Thirty magnets in a hub motor's rotor need a ring behind them that closes the magnetic circuit and carries their torque, 13 Nm at the peak, into the aluminium wheel.

- Magnets: 20 mm long, 10.7 mm wide, bonded side by side, their outer faces on a 105.92 mm circle. Leave 0.04 mm for glue. They are pushed in from the open end, z = 0. Their field in the air gap is about 0.95 T.
- Wheel: an aluminium casting, which will be bored to a whole millimetre to suit your outside. Stay under 114 mm, or its wall gets thin. The ring goes in with its far end, z = 20, first.

The rotor can run 60 K warmer than at assembly, and the wheel is already heavy. Yearly need: 2,000.

The ring must be magnetic, so it is mild steel S235, turned on the end of a tube to save boring out a bar.

Its bore is 106.04 mm for the magnets and their glue, and its length is theirs, 20 mm. The press into the wheel closes the bore by about 0.04 mm, to 106 mm, which leaves 0.04 mm a side for glue. A bore made to 106 mm would leave only 0.02 mm. The wall follows from the flux. Half a magnet's width, 5.3 mm, at 0.95 T passes through it, so 2.5 mm carries about 2 T. That is at the edge of saturation. Another millimetre would help a little but add 36 g to each wheel (55 g of steel, less 19 g of aluminium bored away), so I stay at 2.5 mm.

The outside is 111.09 mm for a 111 mm bore. Aluminium grows about 0.07 mm more than steel over 60 K at this size, so only 0.02 mm of the press is left when warm. A bore to H7 can be 0.035 mm over size, and then no grip is left and a smooth ring can slip under the motor's torque. So the ring has a straight knurl, 8 mm long from z = 0 and 0.15 mm proud, which bites into the aluminium. It is rolled before the tube is bored, and its 218 ridges measure 111.39 mm across. Warm and in the widest bore, the ring is loose by 0.01 mm a side at most, so the ridges stay about 0.14 mm deep and carry the 13 Nm at about 1 N/mm2. On their way in they plough the bore's mouth, so I ask the wheel's designer to have it cleared of burrs, to 111 mm, before the magnets go in.

Each end has one lead-in: inside at z = 0, 1.2 mm long, for the magnets, and outside at z = 20 for pressing the ring in.

CAD program (CadQuery, mm):

```python
"""Flux ring."""

import cadquery as cq

STACK = 20
STATOR_R = 50
AIR_GAP = 0.5
MAGNET_T = 2.5
FLUX_T = 2.5
MAGNET_R = STATOR_R + AIR_GAP
FLUX_IN_R = MAGNET_R + MAGNET_T
FLUX_R = FLUX_IN_R + FLUX_T
RIM_PRESS = 0.09
BORE_CLOSES = 0.04  # on the diameter, when the ring is pressed into the wheel
FLUX_CHAMFER = 0.4
KNURL_L = 8  # the knurl keys the ring when the wheel is warm
KNURL_H = 0.15
KNURL_RIDGES = 218

r, c = FLUX_R + RIM_PRESS / 2, FLUX_CHAMFER
bore = FLUX_IN_R + BORE_CLOSES / 2

ring = (
    cq.Workplane("XZ")
    .polyline([(bore, 3 * c), (bore + c, 0), (r, 0), (r, STACK - 2 * c), (r - c, STACK), (bore, STACK)])
    .close()
    .revolve(360, (0, 0, 0), (0, 1, 0))
)

# each ridge is the corner of a sunk square bar, KNURL_H proud
knurl = (
    cq.Workplane("XY")
    .polarArray(r - KNURL_H, 0, 360, KNURL_RIDGES)
    .polygon(4, 4 * KNURL_H)
    .extrude(KNURL_L)
)

result = ring.union(knurl)
```
